A soft finger on a food gripper is held in its socket by one M3×10 screw from above. We need the hard core inside its root; 900 a year.

Heights are from the socket's mouth. The socket's ceiling is at 10.5. Above it come an air well 13.8 across, up to 14.5, and a pocket up to 16.5, 11.4 round with flats 9 apart. The screw comes through a 3.4 hole in the pocket's roof and ends at 10.

The rubber collar is 20.4 across and must keep 1 mm of wall. Its inward lip, 3 thick over its bead with a 15 hole, must be squeezed 20% against the ceiling, whatever the screw's torque, and may stretch 25% in fitting.

Air at 1.2 bar must reach the finger through at least 6 mm², but not the screw hole; it pulls on the core with up to 27 N. Juice and wash water get in.

The squeeze must not depend on torque, so the core stops hard against the base. Its shoulder sits at 8.1 mm, which leaves 2.4 mm for the 3 mm lip. From there a tongue 8.4 mm long reaches the pocket's roof. Two flats, 8.6 mm apart, key it against turning.

It is turned from 316 stainless bar, which stands the washing and holds an M3 thread; the tongue, thread and air holes are milled.

The body is 18 mm across, leaving 1.2 mm of rubber round it. A 30° nose opens the 15 mm lip, which stretches 20%.

Two 2.2 mm holes beside the tongue give 7.6 mm² for the air and lead into a 13.6 mm bore below. The screw's hole is blind, with 2.2 mm of steel under its point, so no air passes up the thread. A seat 1.15 mm deep in the tongue's top takes a 4×1.5 O-ring, squeezed 23% against the roof round the screw.

CAD program (build123d, mm):

```python
"""Root insert. A cup that backs the collar from inside; its shoulder at z = 0 presses the lip until the tongue stops in its pocket"""

import math
from build123d import *

LIP, LIP_SQUEEZE = 3, 0.6  # the collar's inward lip with its bead is the gasket
SOCKET_DEPTH = 10.5
PLENUM_HEIGHT = 4
KEY_DEPTH = 2
LEAD_IN = 0.3
INSERT_D, INSERT_HEIGHT, INSERT_R = 18, 7.7, 0.5
NOSE_LENGTH, NOSE_ANGLE = 2.4, 30  # the cone that opens the finger's lip
INSERT_BORE, INSERT_BORE_DEPTH = 13.6, 4
SPIGOT_D, SPIGOT_HEIGHT = 15, 2
TONGUE_D, TONGUE_FLATS = 11, 8.6  # grip for fitting it, and key against turning with the screw
AIR_HOLE_D, AIR_HOLE_X = 2.2, 5.55
THREAD_DEPTH = 6.2
THREAD_MOUTH_D = 3.2
TAP_DRILL, TAP_DRILL_DEPTH, TAP_DRILL_POINT = 2.5, 8, 0.75
FINGER_SCREW = (3, 10, 5.7, 2.2, 2)
SCREW_D = FINGER_SCREW[0]
SCREW_SEAT = (7, 1.15)
SHOULDER_Z = SOCKET_DEPTH - LIP + LIP_SQUEEZE
TONGUE_TOP = SOCKET_DEPTH + PLENUM_HEIGHT + KEY_DEPTH - SHOULDER_Z
THREAD_TOP = TONGUE_TOP - SCREW_SEAT[1]
NOSE_D = INSERT_D - 2 * NOSE_LENGTH * math.tan(math.radians(NOSE_ANGLE))
UP, DOWN = (Align.CENTER, Align.CENTER, Align.MIN), (Align.CENTER, Align.CENTER, Align.MAX)


def insert_body():
    """The root insert below its shoulder, with its conical nose; the finger's pocket has the same shape"""
    with BuildPart() as body:
        with BuildSketch(Plane.XZ) as outline:
            Polygon((0, 0), (0, -INSERT_HEIGHT), (NOSE_D / 2, -INSERT_HEIGHT), (INSERT_D / 2, NOSE_LENGTH - INSERT_HEIGHT), (INSERT_D / 2, 0), align=None)
            fillet([v for v in outline.vertices() if v.X > 1], INSERT_R)
        revolve()
    return body.part


def tongue_outline(more=0):
    """The root insert's tongue, round with two flats, or a pocket that much larger"""
    with BuildSketch() as outline:
        Circle(TONGUE_D / 2 + more)
        Rectangle(TONGUE_FLATS + 2 * more, 2 * TONGUE_D, mode=Mode.INTERSECT)
    return outline.sketch


body, tongue = insert_body(), tongue_outline()
with BuildPart() as insert:
    add(body)
    Cylinder(SPIGOT_D / 2, SPIGOT_HEIGHT, align=UP)
    with BuildSketch():
        add(tongue)
    extrude(amount=TONGUE_TOP)
    chamfer(insert.faces().sort_by(Axis.Z)[-1].edges(), LEAD_IN)
    with Locations((0, 0, -INSERT_HEIGHT)):
        Cylinder(INSERT_BORE / 2, INSERT_BORE_DEPTH, align=UP, mode=Mode.SUBTRACT)
    with Locations((0, 0, TONGUE_TOP)):
        Hole(SCREW_SEAT[0] / 2, SCREW_SEAT[1])
    with Locations((0, 0, THREAD_TOP)):
        CounterSinkHole(SCREW_D / 2, THREAD_MOUTH_D / 2, THREAD_DEPTH, counter_sink_angle=90)
        Hole(TAP_DRILL / 2, TAP_DRILL_DEPTH)
    with Locations((0, 0, THREAD_TOP - TAP_DRILL_DEPTH)):
        Cone(0, TAP_DRILL / 2, TAP_DRILL_POINT, align=DOWN, mode=Mode.SUBTRACT)
    with PolarLocations(AIR_HOLE_X, 2):
        Hole(AIR_HOLE_D / 2)

result = insert.part
```
